Strainer for a screw press: it lets juice out underneath and holds back seeds of 1.5 mm. Distances are forward from the housing's rear face.

- The housing's bore has a radius of 18.97 mm at 17.5 and narrows at 5° to 14.11 mm at 73. The strainer lies in a recess 0.61 mm deeper, closed at 73.2, and continues the bore. A rotor sweeps 0.4 mm inside it.
- Ledges cap the recess on both sides, 0.5 mm below the axis at 17.5 and 1.5 mm below at 73.
- A stop at 17.3, bottom centre, is 3 mm wide and 0.5 mm high.
- The drain window runs from 20 to 70, 56° to each side. It has a 3 mm bar at 45 and a 9 mm keel from there to the rear.
- A 4 mm slot lies under the centre from 17.3 to 24.3.

The user slides the strainer in from the rear and frees it with a 1.2 mm wire hook. Pressure is 3 bar, in fruit acid. 100,000 a year.

The part must be thin, springy and removable, so it is 0.61 mm full-hard stainless 301. It is perforated and blanked flat, then wrapped on a tapered mandrel to just under half a turn.

There are 188 holes of 1.3 mm, 250 mm² in all. Staggered rows skip the bar and the keel, where no juice could drain. The longest open span is about 24 mm. Taken as flat, it sees about 750 MPa across a row of holes, against a yield of about 965 MPa.

Two 0.9 mm slits free a tongue 6 mm wide and 24 mm long, which drops ahead of the stop. Lifting it 0.5 mm strains a flat strip by only 0.08 %. The hook's hole drains through the slot, so it is also 1.3 mm; the wire's tight fit needs testing. The long edges sit 0.2 mm under the ledges. Nothing limits how far the tongue is lifted, so rough use can bend it.

The model, in CadQuery:

```python
"""Screen."""

from math import degrees, radians, tan
import cadquery as cq

FLIGHT_R, TAPER = 20.1, tan(radians(5))  # the crest at x = 0, and its slope
CLEARANCE = 0.4  # from flight to bore and screen
MOUTH_R = 22
WINDOW_X0 = -20
WINDOW_X1 = -70
BAR_X, BAR_W, KEEL_W = (WINDOW_X0 + WINDOW_X1) / 2, 3, 9  # bar under the screen, and keel under its tongue
LEDGE_Z, LEDGE_DRAFT = -1.5, 1  # ledges over the screen's long edges
SCREEN_T, SCREEN_X0, SCREEN_X1, SCREEN_PLAY = 0.61, -17.5, -73, 0.2
HOLE_D, HOLE_PITCH, HOLE_STEP, HOLES_ACROSS, HOLE_ROWS = 1.3, 2.25, 9, 12, 22
TONGUE_W, TONGUE_L, SLIT_W = 6, 24, 0.9  # the tongue springs down ahead of the stop; a wire hook lifts it
HOOK_D, HOOK_X = HOLE_D, -20.5  # the hook's hole drains through the slot under it, so it strains like the others


def crest(x):
    return FLIGHT_R + TAPER * x


def bore(x):
    return crest(x) + CLEARANCE


def ledge(play=0):
    """The plane of the ledges that hold the screen down."""
    slope = tan(radians(LEDGE_DRAFT))
    return cq.Plane(origin=(SCREEN_X1, 0, LEDGE_Z - play), xDir=(1, 0, slope), normal=(-slope, 0, 1))


def screen_holes():
    """Station and angle from the bottom of each hole: staggered rows that leave out the bar and the keel."""
    holes = []
    for row in range(HOLE_ROWS):
        x, count = BAR_X + HOLE_PITCH * (row - (HOLE_ROWS - 1) / 2), HOLES_ACROSS - row % 2
        clear = degrees((KEEL_W / 2 + HOLE_D) / bore(x)) if x > BAR_X else 0
        angles = [HOLE_STEP * (i - (count - 1) / 2) for i in range(count)]
        holes += [(x, angle) for angle in angles if abs(angle) >= clear and abs(x - BAR_X) > BAR_W / 2]
    return holes


def hole_cutter(x, angle, diameter):
    """A pin square to the screen, at a station and an angle from the bottom."""
    plane = cq.Plane(origin=(x, 0, -bore(x)), xDir=(1, 0, -TAPER), normal=(TAPER, 0, 1))
    pin = cq.Workplane(plane).circle(diameter / 2).extrude(1.5, both=True)
    return pin.rotate((0, 0, 0), (1, 0, 0), angle).val()


ends = (SCREEN_X0, SCREEN_X1)
profile = [(x, -bore(x)) for x in ends] + [(x, -bore(x) - SCREEN_T) for x in ends[::-1]]
screen = cq.Workplane("XY").polyline(profile).close().revolve(180, (0, 0, 0), (1, 0, 0))
screen = screen.cut(cq.Workplane(ledge(SCREEN_PLAY)).rect(200, 200).extrude(50))

# Two slits free the tongue
slits = (
    cq.Workplane("XY")
    .center(SCREEN_X0, 0)
    .rarray(1, TONGUE_W + SLIT_W, 1, 2)
    .slot2D(2 * TONGUE_L, SLIT_W)
    .extrude(-MOUTH_R)
)
screen = screen.cut(slits)

pins = [hole_cutter(HOOK_X, 0, HOOK_D)]
pins += [hole_cutter(x, angle, HOLE_D) for x, angle in screen_holes()]
result = screen.cut(cq.Workplane(obj=cq.Compound.makeCompound(pins)))
```
